This gear turns a model truck's steering, and one goes into each of 200,000 servos a year. Datum: its axis, at the underside of its toothed part, z up; mm.

- Driver: 9 teeth, module 0.5, 20°, shift +0.2, tips 5.75 across, centres 7.4, z −0.25 to 3.4. Ratio 20 : 9.
- Below: a fixed 3.5 post up to z 1.6. A sensor shaft, 1.5 across and 1.15 over its flat, comes through it to z 3.9 and must follow without play.
- Above: a cover, underside z 4.45, with a 6.09 bore up to z 5.75. Stop blocks hang to z 3.55, beyond 3.2 to either side; their faces lie 1.0 toward the driver. Travel ±90°.
- Side walls, and two screw columns 41° to either side of the line away from the driver, stand 5.63 from the axis and meet the cover's underside in a 0.3 inside round.
- Steering arm: 6.0 spline, 44 straight teeth, 4.5 long, end at z 10.55, with a 2.5 thread-forming screw.

Stall 0.245 N·m, with 17 N sideways at mid-spline. Greased.

At stall the teeth carry 0.245 N·m / 4.70 mm = 52 N. PA6-GF30 has the strength for this, and moulding forms wheel, shaft and spline in one piece. The wheel has 20 teeth on a 3.3 mm face and is 10.9 mm across the tips, 0.18 mm from the walls.

The side load needs two bearings well apart. A 3.54 mm bore runs on the post, and a 6.0 mm journal runs in the cover. The sensor's shaft therefore carries no tooth load. Two crush ribs, 0.04 mm tight, press the shaft against the socket's flat and take out the play.

A lug 2 mm wide and 5.4 mm long on top of the wheel meets the stop blocks. A 6.5 mm shoulder limits end float to 0.15 mm. With a square end, the lug's top corners, 5.49 mm from the axis, would rub in the cover's inside round once the gear lifts 0.10 mm, both near the ends of travel and at the screw columns, about 31° and 52° either side of the middle. The top edge of the lug's end therefore has a 0.3 mm chamfer, and clears the round by 0.1 mm at full lift.

The screw hole is 2.0 mm across and 5.6 mm deep, leaving a 0.8 mm web above the socket. The gate sits in a shallow groove in the underside.

CAD program (CadQuery, mm):

```python
"""Output gear."""

from math import acos, cos, pi, radians, sin, sqrt, tan
import cadquery as cq

ROOF = 1.0
HIGH_DECK = 30.0
LEAD_IN = 0.15  # at the mouths of small holes
MODULE, PINION, WHEEL, CENTRES = 0.5, 9, 20, 7.4
SHIFTS, ADDENDA, BACKLASH = (0.2, 0.12), (1.05, 0.78), 0.03
PRESSURE_ANGLE, TIP_CLEARANCE, ROOT_ROUND = 20, 0.25, 0.45  # clearance and height of the round root in modules
HIGH_CEILING = HIGH_DECK - ROOF
TOWER_D = 3.5
TOWER_JOURNAL = 1.6
TOWER_PLAY = 0.04
END_FLOAT, WHEEL_GAP, GATE_RECESS = 0.15, 0.25, 0.35  # a gate's stub stays inside its recess
SECOND_FACE = 1.5
THIRD_FACE = 2.7
OUTPUT_FACE = 3.3
SECOND_Z = 19.85
THIRD_Z = SECOND_Z + SECOND_FACE + WHEEL_GAP
OUTPUT_Z = THIRD_Z + THIRD_FACE + WHEEL_GAP
OUTPUT_GROOVE = (2.5, 3.7, GATE_RECESS)
THRUST_D, LUG_WIDTH, LUG_REACH, LUG_CHAMFER = 6.5, 2.0, 5.4, 0.3
KEY_RELIEF, CRUSH_RIB_R, CRUSH = 0.05, 0.25, 0.04
SPLINE_D, SPLINE_ROOT_D, SPLINE_TEETH, SPLINE_LENGTH, SPLINE_TOP = 6.0, 5.5, 44, 4.5, 35.1
RECESS_D, RECESS_DEPTH, MOUTH_D, MOUTH_DEPTH = 4.9, 0.1, 2.4, 0.9
HORN_PILOT_D, HORN_PILOT_DEPTH = 2.0, 5.6  # for a 2.5 mm thread-forming horn screw
POT_SHAFT_D, POT_FLAT, POT_KEY_LENGTH = 1.5, 1.15, 2.3


def level(z):
    return cq.Workplane("XY", origin=(0, 0, z))


def key_plan(z, relief=0.0):
    """The potentiometer's shaft with its flat."""
    r, flat = POT_SHAFT_D / 2 + relief, POT_FLAT - POT_SHAFT_D / 2
    y = sqrt(r**2 - flat**2)
    return level(z).moveTo(flat, -y).threePointArc((-r, 0), (flat, y)).close()


def polar(radius, angle):
    return radius * cos(angle), radius * sin(angle)


def tip_radius(member):
    return MODULE * ((PINION, WHEEL)[member] / 2 + SHIFTS[member] + ADDENDA[member])


def tooth_plan(member, z, phase=0.0):
    """Involute teeth with round roots, of the pinion (0) or the wheel (1); one points along +x, or phase pitches further round."""
    teeth, shift = (PINION, WHEEL)[member], SHIFTS[member]
    pitch_r, alpha, step = MODULE * teeth / 2, radians(PRESSURE_ANGLE), 2 * pi / teeth
    base_r, tip_r, root_r = pitch_r * cos(alpha), tip_radius(member), CENTRES - tip_radius(1 - member) - TIP_CLEARANCE * MODULE
    foot_r = root_r + ROOT_ROUND * MODULE
    start_r = max(base_r, foot_r)
    thickness = MODULE * (pi / 2 + 2 * shift * tan(alpha)) - BACKLASH / 2

    def half(r):
        roll = acos(min(base_r / r, 1))
        return thickness / (2 * pitch_r) + tan(alpha) - alpha - tan(roll) + roll

    radii = [start_r + (tip_r - start_r) * (k / 4) ** 1.5 for k in range(5)]
    plan = level(z).moveTo(*polar(foot_r, phase * step - half(foot_r)))
    for k in range(teeth):
        turn = (phase + k) * step
        if start_r > foot_r:
            plan = plan.lineTo(*polar(start_r, turn - half(foot_r)))
        plan = (
            plan.spline([polar(r, turn - half(r)) for r in radii[1:]], includeCurrent=True)
            .lineTo(*polar(tip_r, turn + half(tip_r)))
            .spline([polar(r, turn + half(r)) for r in radii[-2::-1]], includeCurrent=True)
        )
        if start_r > foot_r:
            plan = plan.lineTo(*polar(foot_r, turn + half(foot_r)))
        plan = plan.threePointArc(polar(root_r, turn + step / 2), polar(foot_r, turn + step - half(foot_r)))
    return plan.close()


def wheel_plan(z, driver_side):
    """A wheel as moulded, turned to mesh with its pinion, which stands on the +x or -x side."""
    return tooth_plan(1, z, 0.5 + (WHEEL if driver_side < 0 else PINION) / 2)


def groove_section(inner, outer, depth):
    """A ring in a wheel's underside, which cores it out or hides its gate."""
    lean = depth * tan(radians(5))
    return (
        cq.Sketch()
        .polygon([(inner, 0), (outer, 0), (outer - lean, depth), (inner + lean, depth), (inner, 0)])
        .vertices(">Y")
        .fillet(0.2)
    )


def turned(*points):
    """A solid of revolution about the gear's axis, from its (radius, z) points."""
    return cq.Workplane("XZ").polyline(points).close().revolve(360, (0, 0, 0), (0, 1, 0))


def make_output_gear():
    thrust_top, top = HIGH_CEILING - END_FLOAT - OUTPUT_Z, SPLINE_TOP - OUTPUT_Z
    step, bore_r = 2 * pi / SPLINE_TEETH, (TOWER_D + TOWER_PLAY) / 2

    # Wheel
    gear = wheel_plan(0, -1).extrude(OUTPUT_FACE)
    groove = cq.Workplane("XZ").placeSketch(groove_section(*OUTPUT_GROOVE)).revolve(360, (0, 0, 0), (0, 1, 0))
    gear = gear.cut(groove)

    # The lower bearing runs on the tower, and takes the teeth's load past the potentiometer
    gear = gear.cut(turned((0, 0), (bore_r + LEAD_IN, 0), (bore_r, LEAD_IN), (bore_r, TOWER_JOURNAL), (0, TOWER_JOURNAL)))

    # Thrust shoulder and stop lug, whose end is chamfered to pass the cover's inside round when the gear lifts
    shoulder = level(OUTPUT_FACE).circle(THRUST_D / 2).extrude(thrust_top - OUTPUT_FACE)
    lug = (
        level(OUTPUT_FACE)
        .box(LUG_REACH, LUG_WIDTH, thrust_top - OUTPUT_FACE, centered=(False, True, False))
        .edges(">X and >Z")
        .chamfer(LUG_CHAMFER)
    )
    gear = gear.union(shoulder.union(lug))

    # Journal
    gear = gear.union(level(thrust_top).circle(SPLINE_D / 2).extrude(top - SPLINE_LENGTH - thrust_top))

    # Spline for the servo saver: 6 mm, 44 teeth, with a chamfered end
    flanks = ((SPLINE_ROOT_D / 2, -0.4), (SPLINE_D / 2 - 0.01, -0.14), (SPLINE_D / 2 - 0.01, 0.14), (SPLINE_ROOT_D / 2, 0.4))
    spline = (
        level(top - SPLINE_LENGTH)
        .polyline([polar(r, (k + part) * step) for k in range(SPLINE_TEETH) for r, part in flanks])
        .close()
        .extrude(SPLINE_LENGTH)
        .cut(turned((SPLINE_D / 2 - 0.2, top), (SPLINE_D / 2 + 0.1, top - 0.3), (SPLINE_D / 2 + 0.1, top)))
    )
    gear = gear.union(spline)

    # Recess and hole for the horn screw
    for bottom_r, top_r, depth in (
        (RECESS_D / 2 - RECESS_DEPTH, RECESS_D / 2, RECESS_DEPTH),
        (MOUTH_D / 2 - 0.02, MOUTH_D / 2, MOUTH_DEPTH),
        (HORN_PILOT_D / 2 - 0.06, HORN_PILOT_D / 2, HORN_PILOT_DEPTH),
    ):
        gear = gear.cut(turned((0, top - depth), (bottom_r, top - depth), (top_r, top), (0, top)))

    # Keyed socket for the potentiometer's shaft; its wall stands clear, and two crush ribs press flat on flat, so that the sensor has no play
    gear = gear.cut(key_plan(TOWER_JOURNAL, KEY_RELIEF).extrude(POT_KEY_LENGTH + WHEEL_GAP))
    ribs = (
        level(TOWER_JOURNAL)
        .polarArray(POT_SHAFT_D / 2 - CRUSH + CRUSH_RIB_R, 125, 110, 2)
        .circle(CRUSH_RIB_R)
        .extrude(POT_KEY_LENGTH + WHEEL_GAP)
    )
    lead_in = turned(
        (0, TOWER_JOURNAL),
        (POT_SHAFT_D / 2 + LEAD_IN, TOWER_JOURNAL),
        (POT_FLAT - POT_SHAFT_D / 2 - 0.05, TOWER_JOURNAL + 0.55),
        (0, TOWER_JOURNAL + 0.55),
    )
    return gear.union(ribs).cut(lead_in)


result = make_output_gear()
```
